This door closes the battery bay in the underside of a toy's base. Four AA cells, 92 g together, lie over it. Origin at the bay's centre, z = 0 at the outer face, z into the base.

- The recess is 59.3 mm in x and 62.8 mm in y, with 2.5 mm corners, and 2.2 mm deep to a ledge about 1.6 mm wide. An arm of it, 7 mm wide, runs to x -39.8.
- At the +x edge two slots, 9.6 mm wide at y ±14, run 3.5 mm under the base's skin, which is 0.95 mm thick there.
- A boss at (-36.3, 0) takes a 2.2 mm tapping screw with a 4.2 mm head and a 1.6 mm neck.
- Beside the -x edge, at y 13, is a fingernail pocket 8 mm long.
- The cells' undersides are 2.35 mm from the outer face.
- A child's toy: it must need a tool to open, and the screw must not get lost.
- 200,000 a year.

A flat ABS moulding, 2.2 mm thick, fills the recess to its ledge and stays 0.15 mm clear of the cells. It has 0.3 mm of gap all round.

Two tabs, 9 mm wide and 1.1 mm thick, hook 2 mm under the base's skin at one edge. The door tilts in on them, and a single screw on the tongue at the other edge then holds it, so only one screw has to be undone.

The screw stays in the door by a lip with a 1.9 mm hole, 0.8 mm thick. The 2.2 mm thread taps its way through once, and after that the lip sits round the 1.6 mm neck. The head is sunk by 0.8 mm of its 1.8 mm height.

A closely fitted flat door is hard to lift, so its inner face is cut back 1.2 mm at the nail pocket. That leaves an edge 1.1 mm thick for a fingernail to hook under.

CAD program (build123d, mm):

```python
"""Battery door."""

from math import cos, radians, sin
from build123d import *

ON_FLOOR = (Align.CENTER, Align.CENTER, Align.MIN)
BASE_SCREW = 2.2
BASE_CLEAR = 2.5
WALL = 1.8
AA_L = 50.3
AA_PITCH = 14.8
DOOR_T, DOOR_TAB_T, DOOR_SINK = 2.2, 1.1, 0.8
CONTACT_T = 0.3
LEAF_L = 1.9
LEAF_ANGLE = 25
LEAF_BEND_R = 1.2
LEAF_REACH = LEAF_BEND_R * (1 - cos(radians(LEAF_ANGLE))) + LEAF_L * sin(radians(LEAF_ANGLE)) + CONTACT_T
SPRING_L = 3.9
BAY_X, BAY_Y = (AA_L + LEAF_REACH + CONTACT_T + SPRING_L) / 2, 2 * AA_PITCH
DOOR_SCREW_X, DOOR_TAB_Y, DOOR_TAB_W, DOOR_GAP = -36.3, 14.0, 9.0, 0.3
DOOR_LIP = (1.9, 0.8)
NAIL_Y = 13.0
NAIL_W = 8.0
NAIL_LEDGE = 1.2


def rod(d, start, end):
    way = Vector(end) - Vector(start)
    return Solid.make_cylinder(d / 2, way.length, Plane(start, z_dir=way))


def slab(x, y, z):
    """A box between the limits x, y and z."""
    return Solid.make_box(abs(x[1] - x[0]), abs(y[1] - y[0]), abs(z[1] - z[0]), Plane((min(x), min(y), min(z))))


def door_outline(grow):
    with BuildSketch() as outline:
        RectangleRounded(2 * (BAY_X + WALL + grow), 2 * (BAY_Y + WALL + grow), 2.5 + grow)
        with Locations((DOOR_SCREW_X / 2, 0)):
            SlotCenterToCenter(-DOOR_SCREW_X, 7 + 2 * grow)
    return outline.sketch


def nail_ledge():
    """The room under the door's edge that a nail hooks into."""
    edge = DOOR_GAP - BAY_X - WALL
    return slab((edge - 1, edge + NAIL_LEDGE), (NAIL_Y - NAIL_W / 2, NAIL_Y + NAIL_W / 2), (DOOR_T - DOOR_TAB_T, DOOR_T + 1))


outline, edge = door_outline(-DOOR_GAP), BAY_X + WALL - DOOR_GAP
with BuildPart() as door:
    extrude(outline, amount=DOOR_T)
    for y in (-DOOR_TAB_Y, DOOR_TAB_Y):
        add(slab((edge, edge + 2.3), (y - DOOR_TAB_W / 2, y + DOOR_TAB_W / 2), (DOOR_T - DOOR_TAB_T, DOOR_T)))
    add(nail_ledge(), mode=Mode.SUBTRACT)
    with Locations((DOOR_SCREW_X, 0)):
        Cylinder(DOOR_LIP[0] / 2, DOOR_T, align=ON_FLOOR, mode=Mode.SUBTRACT)
        add(rod(BASE_CLEAR, (0, 0, DOOR_SINK + DOOR_LIP[1]), (0, 0, DOOR_T)), mode=Mode.SUBTRACT)
        Cylinder(BASE_SCREW + 0.05, DOOR_SINK, align=ON_FLOOR, mode=Mode.SUBTRACT)

result = door.part
```
